This part joins a syringe to the needle of a drug injector and closes the rear of its grip. Heights are from the syringe face.

- Syringe: female Luer lock, ISO 80369-7, 3 bar, ethanol possible.
- Needle: 1.3 mm tube on the axis, butt at 8.8 mm, with 0.05 mm deep rings at 11.8, 14.8 and 17.8 mm.
- Grip: seats at 17.5 mm. Its skirt is 17.7 mm outside, 15.3 mm inside, and ends at 8.5 mm. Four barbs, 2.5 mm wide, reach 9.4 mm radius with tops at 11.7 mm, 6 mm either side of the X axis. Two 1.4 mm notches on X run up to 12.6 mm.
- Piston: two legs on Y, 8.4 mm outside, about 5.8 mm inside. Their ends travel from 28.8 mm down to a stop at 7.8 mm. They must never spring inward by 0.8 mm.
- Sleeve: an 11.8 mm tube round the legs, ending 0.5 mm lower.

Loads are 0.12 N m and 35 N. We need 10 million a year.

The drug and the Luer taper's hoop stress call for medical PP. Glue hardly holds on it, so the hub is injection moulded round the needle. A post grips the tube from 9.6 to 32 mm, and the melt fills the three rings.

The post's top stands 3.2 mm inside the drawn-back legs. Its two fins, 1.4 mm wide, pass about 0.3 mm behind them, so the legs can't spring in by 0.8 mm. The floor at 7.8 mm is their stop, and a trench 0.65 mm deep leaves the sleeve 0.15 mm of room.

Four windows, 2.8 x 3.9 mm, take the barbs. They and the thread open toward the mould halves, which part along X. The cup and the Luer socket can't leave that way, so each needs a core that slides out along the axis. Two dogs, 1.2 mm wide, stand in the notches. At a mean radius of 8.25 mm, each carries 120 / (2 x 8.25) = 7 N of the syringe torque. The cup is 20.7 mm outside, with a shallow name panel.

CAD program (CadQuery, mm):

```python
"""Hub."""

from math import radians, tan
import cadquery as cq

DRAFT = 0.5
LUER_MOUTH, LUER_TAPER, LUER_DEPTH, LUER_D, LUER_L = 4.28, 0.06, 8, 6.7, 5.8
THREAD_D, THREAD_LEAD, THREAD_H, THREAD_ROOT, THREAD_CREST = 7.78, 5, 3.9, 1.2, 0.5
HUB_R, HUB_BORE_R, HUB_BOTTOM, HUB_FLOOR, HUB_TOP = 10.35, 8.95, 6.8, 7.8, 17.5
WINDOW_Y, WINDOW_W, WINDOW_H, WINDOW_TOP = 6, 2.8, 3.9, 11.8
PANEL_W, PANEL_H, PANEL_Z, PANEL_DEPTH = 10, 3, 13.7, 0.1
SOCKET_END, POST_R, POST_FOOT_R, POST_TOP, FIN_W = 9.6, 1.6, 2.8, 32, 1.4
DOG_W, DOG_R, DOG_TOP, TRENCH = 1.2, 7.4, 12.3, 0.65
SLEEVE_R = 5.9
SLEEVE_BORE_R = 4.8
SHANK_R = 4.2
CANNULA_D = 1.3  # stock tube at the top of the gauge's range, for the nominal 1.27
CANNULA_Z = 8.8
RING_ZS, RING_W, RING_DEPTH = (3, 6, 9), 1, 0.05
SLOPE = tan(radians(DRAFT))
HUB_MOUTH_R = HUB_BORE_R + SLOPE * (HUB_TOP - HUB_FLOOR)


def bar(radius, width):
    """A strip along Y across a circle: the outline of the two opposite fins."""
    return cq.Sketch().circle(radius).rect(width, 3 * radius, mode="i")


def corner(x, y):
    return cq.selectors.NearestToPointSelector((x, y, 0))


def cannula_rings():
    """Shallow ground grooves, which the hub's melt fills to key the cannula"""
    return (
        cq.Workplane("XZ")
        .pushPoints([(CANNULA_D / 2, z) for z in RING_ZS])
        .rect(2 * RING_DEPTH, RING_W)
        .revolve(360, (0, 0, 0), (0, 1, 0))
    )


mouth_r, stub_r, cannula_r = LUER_MOUTH / 2, LUER_D / 2, CANNULA_D / 2
path = cq.Wire.makeHelix(THREAD_LEAD, THREAD_H, stub_r)
thread = (
    cq.Workplane("XZ")
    .polyline([(stub_r - 0.1, -THREAD_ROOT / 2), (THREAD_D / 2, -THREAD_CREST / 2),
               (THREAD_D / 2, THREAD_CREST / 2), (stub_r - 0.1, THREAD_ROOT / 2)])
    .close()
    .sweep(path, isFrenet=True)
)

section = (  # a trench in the floor takes the sleeve's tail
    cq.Sketch()
    .polygon([(0, 0), (stub_r, 0), (stub_r, LUER_L), (HUB_R, HUB_BOTTOM), (HUB_R, HUB_TOP),
              (HUB_MOUTH_R, HUB_TOP), (HUB_BORE_R, HUB_FLOOR), (DOG_R - 0.2, HUB_FLOOR),
              (SLEEVE_R + 0.4, HUB_FLOOR - TRENCH), (SLEEVE_BORE_R, HUB_FLOOR - TRENCH), (SHANK_R, HUB_FLOOR),
              (POST_FOOT_R + 0.2, HUB_FLOOR), (POST_R + 0.2, SOCKET_END + 1), (POST_R, POST_TOP), (0, POST_TOP),
              (0, 0)])
    .vertices(corner(HUB_R, HUB_BOTTOM)).fillet(0.5).reset()
    .vertices(corner(stub_r, 0) + corner(stub_r, LUER_L)).fillet(0.2).reset()
    .vertices(corner(HUB_R, HUB_TOP)).chamfer(0.15).reset()
)
hub = cq.Workplane("XZ").placeSketch(section).revolve(360, (0, 0, 0), (0, 1, 0))

# two fins on the post stand behind the piston's legs, so that these cannot spring inward
fins = (
    cq.Workplane("XY", origin=(0, 0, HUB_FLOOR))
    .placeSketch(bar(POST_FOOT_R, FIN_W))
    .extrude(POST_TOP - HUB_FLOOR, taper=DRAFT)
)
hub = hub.union(fins)

socket = (  # the Luer socket and the cannula's room
    cq.Workplane("XZ")
    .polyline([(0, 0), (mouth_r, 0), (mouth_r - LUER_TAPER * LUER_DEPTH / 2, LUER_DEPTH),
               (cannula_r + 0.6, SOCKET_END), (cannula_r, SOCKET_END), (cannula_r, POST_TOP), (0, POST_TOP)])
    .close()
    .revolve(360, (0, 0, 0), (0, 1, 0))
)
hub = hub.cut(socket).union(cannula_rings().translate((0, 0, CANNULA_Z)))

for angle in (135, 315):
    hub = hub.union(
        thread.rotate((0, 0, 0), (0, 0, 1), angle).translate((0, 0, THREAD_ROOT / 2 + 0.2))
    )

windows = (
    cq.Workplane("YZ")
    .pushPoints([(y, WINDOW_TOP - WINDOW_H / 2) for y in (-WINDOW_Y, WINDOW_Y)])
    .rect(WINDOW_W, WINDOW_H)
    .extrude(HUB_R, both=True)
)
hub = hub.cut(windows)

panel = (  # the sunk name panel
    cq.Workplane("XY", origin=(0, 0, PANEL_Z))
    .box(HUB_R + 1, PANEL_W, PANEL_H, centered=(False, True, False))
    .cut(cq.Workplane("XY", origin=(0, 0, PANEL_Z)).circle(HUB_R - PANEL_DEPTH).extrude(PANEL_H))
)
hub = hub.cut(panel)

# two dogs pass the Luer torque to the grip
dogs = (
    cq.Workplane("XY", origin=(0, 0, HUB_FLOOR))
    .pushPoints([(DOG_R + 1, 0), (-DOG_R - 1, 0)])
    .rect(2, DOG_W)
    .extrude(DOG_TOP - HUB_FLOOR, taper=DRAFT)
)
hub = hub.union(dogs)

result = hub
```
